When a fitter tightens the gland's nut, the rubber seal in front of it must be pressed but not twisted. This ring stands between them and doesn't turn.

From the ring's seal-side face as datum:
- Outer seal: flat rubber rim at the datum, then a tip that enters the ring, 18.8 mm across at the datum and 15.6 mm at its end, sloping 30° from the face. The ring should push this rubber inward onto the cable.
- Skid washer: flat, 19.8 mm outside and 16 mm inside, bears on the ring's back.
- Nut: a 20 mm pocket surrounds ring and washer, and turns round them.
- Cable: outer sheath up to 14.8 mm passes through.

A pull of 15 N m on the nut can bring up to 4.8 kN. The gland lives outdoors. Quantity is 20,000 a year.

A plain turned ring does this. The outside is 19.8 mm, which leaves 0.1 mm all round in the pocket, so the pocket centres it and can still turn. The bore is 15 mm to clear the cable.

The seat narrows from 18.8 to 15 mm at 30° from the face, matching the seal's tip, and wedges the rubber inward. It is 1.1 mm deep. With a thickness of 1.6 mm, 0.5 mm remains behind it, and the rim is long enough for a collet to hold while the back is faced.

The back is flat for the washer, with 0.2 mm chamfers at both edges. Nickel-plated brass turns quickly and stands the weather. The ring is turned on the bar, parted off, faced, tumbled and plated.

The model, in CadQuery:

```python
"""Thrust ring."""

from math import radians, tan
import cadquery as cq

SEAT_SLOPE = tan(radians(30))  # the seat wedges the outer seal inward
FINE_EDGE = 0.2
CABLE_BORE = 15  # the ring slides over the cable's outer sheath
OUTER_SEAT_D = 18.8
THRUST_D, THRUST_L = 19.8, 1.6  # stands still with the seal while the nut slips on the washer


def rise(wide, narrow, slope):
    """The length of a slope between two diameters."""
    return (wide - narrow) / 2 * slope


seat_end = rise(OUTER_SEAT_D, CABLE_BORE, SEAT_SLOPE)

# Seat for the outer seal, and bore
seat = (
    cq.Workplane("XZ")
    .polyline([
        (0, 0),
        (OUTER_SEAT_D / 2, 0),
        (CABLE_BORE / 2, seat_end),
        (CABLE_BORE / 2, THRUST_L),
        (0, THRUST_L),
    ])
    .close()
    .revolve(360, (0, 0, 0), (0, 1, 0))
)

result = (
    cq.Workplane("XY")
    .circle(THRUST_D / 2)
    .extrude(THRUST_L)
    .cut(seat)
    .faces(">Z")
    .edges()
    .chamfer(FINE_EDGE)
)
```
